- Job: closes the top of a robot's elbow housing against sanding dust, and comes off for access to a motor and belt.
- Datum: the forearm's turning axis is x, forward; z up; x = 0 above the elbow joint; mm.
- Housing: flat joint at z = 40, gasket squeezed to 0.8. M4 threads at (-11, ±54), (72, ±54) and (-76, 0). The opening runs from x = -70 to 92 and y = ±49; the joint face is about 120 wide and reaches back to about x = -84.
- In front, the housing rises as a wall at x = 99.
- Inside: a 40 mm square 230 V motor, x -38 to 69, centred on y = 14, top at z = 64.
- Outside: the elbow swings between two cheeks 136 apart. The surface should run on from the housing's.
- No load but knocks and screw force. 400 a year.

The cover continues a double-curved housing and needs a flat, repeatable rim for its gasket, so it is injection moulded. PC-ABS V0 is tough and flame retardant, which suits a cover over a 230 V motor.

The wall is 2.5 mm. The top rises to about z = 72, which leaves room over the motor. The sides and rear curve inward from the joint up, and the front wall leans back 0.7 mm over its height, so the part leaves the mould straight up. The front wall stands 0.5 mm off the housing's wall. A 1.5 mm fillet inside eases its corners.

Each screw sits in a pocket, 8 mm wide at the seat for a 7 mm head, with 3 mm of plastic beneath. The pockets open outward and widen upward, so they need no slides and hold less dust than closed wells.

The part in CadQuery (millimetres):

```python
"""Elbow cover."""

import math
import cadquery as cq

DRAFT = 1.4
SLOPE = math.tan(math.radians(DRAFT))
COVER_WALL, COVER_FILLET = 2.5, 1.5  # the fillet lies inside the elbow cover's front wall
SQUEEZED = 0.8
CLEAR = {2: 2.4, 2.5: 2.9, 3: 3.4, 4: 4.5, 5: 5.5, 12: 13.5}
HEAD = {2: (3.8, 1.5), 2.5: (4.5, 2), 3: (5.5, 2.5), 4: (7, 3), 5: (8.5, 4), 12: (18, 10)}  # ISO 4762: diameter, key
ELBOW_ROWS = [(-90, -34, 14, 44, 3), (-87, -50, 33, 53, 3.2), (-81, -61, 48, 58, 3.4), (-71, -69, 60, 61, 3.5), (-52, -76, 67, 63, 3.6),
              (0, -80, 72, 63, 3.6), (60, -76, 72, 63, 3.5), (100, -70, 69, 64, 3.1), (128, -66, 66, 64, 2.9)]
LID_Z = 40
LID_X = 99
SCREW_SEAT = 3  # under the heads of the cover screws


def section(x, z0, z1, half, n):
    """The outline across X at x; n: 2 an ellipse, 4 nearly square. Both halves lean in from y = 0 by the draft."""
    mid, high, edges = (z0 + z1) / 2, (z1 - z0) / 2, []
    for wide in (half, -half):
        lean, turns = SLOPE * half, [k * math.pi / 400 for k in range(401)]
        rise = [abs(math.sin(t)) ** (2 / n) if 0 < k < 400 else 0 for k, t in enumerate(turns)]
        fine = [cq.Vector(x, wide * r, mid + (high - lean * r) * math.copysign(abs(math.cos(t)) ** (2 / n), math.cos(t))) for t, r in zip(turns, rise)]
        run = [0]
        for a, b in zip(fine, fine[1:]):
            run.append(run[-1] + (b - a).Length)
        points = [fine[0]]
        for k in range(1, 12):
            s = run[-1] * k / 12
            i = max(j for j, length in enumerate(run) if length <= s)
            points.append(fine[i] + (fine[i + 1] - fine[i]) * ((s - run[i]) / (run[i + 1] - run[i])))
        points.append(fine[-1])
        ways = [cq.Vector(0, way * wide, -lean).normalized() * (run[-1] / 12) for way in (1, -1)]
        edges.append(cq.Edge.makeSpline(points, tangents=ways, parameters=list(range(13)), scale=False))
    return cq.Wire.assembleEdges(edges)


def even(rows, count=20):
    """Rows at even steps, on curves that pass through the given ones and never overshoot them."""
    steps = [math.hypot(b[0] - a[0], max(abs(v - u) for u, v in zip(a[1:4], b[1:4]))) for a, b in zip(rows, rows[1:])]
    rates = [[(v - u) / h for u, v in zip(a, b)] for a, b, h in zip(rows, rows[1:], steps)]
    slopes = [rates[0], *([2 * p * q / (p + q) if p * q > 0 else 0 for p, q in zip(a, b)] for a, b in zip(rates, rates[1:])), rates[-1]]
    out = []
    for i in range(count):
        s, k = i * sum(steps) / (count - 1), 0
        while k < len(steps) - 1 and s > steps[k]:
            s, k = s - steps[k], k + 1
        t, h = s / steps[k], steps[k]
        out.append([(1 + 2 * t) * (1 - t) ** 2 * a + t * (1 - t) ** 2 * h * p + t * t * (3 - 2 * t) * b + t * t * (t - 1) * h * q for a, b, p, q in zip(rows[k], rows[k + 1], slopes[k], slopes[k + 1])])
    return out


def lofted(rows, wall=0):
    """A smooth solid along X through rows; with wall, the room inside it."""
    rows = even(rows)
    if wall:
        near = [(rows[max(k - 1, 0)], rows[min(k + 1, len(rows) - 1)]) for k in range(len(rows))]
        leans = [math.atan2(b[2] - b[1] - a[2] + a[1] + 2 * (b[3] - a[3]), 4 * (b[0] - a[0])) for a, b in near]
        rows = [(x + wall * math.sin(t), z0 + wall * math.cos(t), z1 - wall * math.cos(t), half - wall * math.cos(t), n) for (x, z0, z1, half, n), t in zip(rows, leans)]
    return cq.Workplane(obj=cq.Solid.makeLoft([section(*row) for row in rows]))


LID_SPOTS = [(-11, -54, -90), (-11, 54, 90), (72, -54, -90), (72, 54, 90), (-76, 0, 180)]  # x, y, outward
LID_FRONT = LID_X - 0.5


def groove(x, y, way, r, z0, z1):
    """The pocket for a screw head: open to the outside, and widening toward z1."""
    c = -1.5 / 12  # the sides are tangent to a circle r and, 12 further out, a circle r + 1.5
    s = math.sqrt(1 - c * c)

    def outline(z, grow):
        a, b = r + grow, r + 1.5 + grow
        plane = cq.Plane((x, y, z), (math.cos(way), math.sin(way), 0), (0, 0, 1))
        return (
            cq.Workplane(plane)
            .moveTo(a * c, a * s)
            .threePointArc((-a, 0), (a * c, -a * s))
            .lineTo(12 + b * c, -b * s)
            .threePointArc((12 + b, 0), (12 + b * c, b * s))
            .close()
            .val()
        )

    return cq.Solid.makeLoft([outline(z0, 0), outline(z1, (z1 - z0) * 0.02)], True)


z0, r = LID_Z + SQUEEZED, HEAD[4][0] / 2 + 0.5


def bounded(body, front):
    """The part of body above the lid's seal and behind the leaning front."""
    bounds = (
        cq.Workplane("XZ")
        .polyline([(-120, z0), (front, z0), (front - 1.5, 100), (-120, 100)])
        .close()
        .extrude(80, both=True)
    )
    return body.intersect(bounds)


outside = bounded(lofted(ELBOW_ROWS), LID_FRONT)
room = bounded(lofted(ELBOW_ROWS, COVER_WALL), LID_FRONT - COVER_WALL)
room = room.faces(">X").edges("not %LINE").fillet(COVER_FILLET)

for x, y, way in LID_SPOTS:
    outside = outside.cut(groove(x, y, math.radians(way), r, z0 + SCREW_SEAT, 90))
    room = room.cut(groove(x, y, math.radians(way), r + 2.2, z0 - 1, 90))

holes = (
    cq.Workplane("XY", origin=(0, 0, z0 - 1))
    .pushPoints([(x, y) for x, y, _ in LID_SPOTS])
    .circle(CLEAR[4] / 2)
    .extrude(SCREW_SEAT + 1)
)

result = outside.cut(room).cut(holes)
```
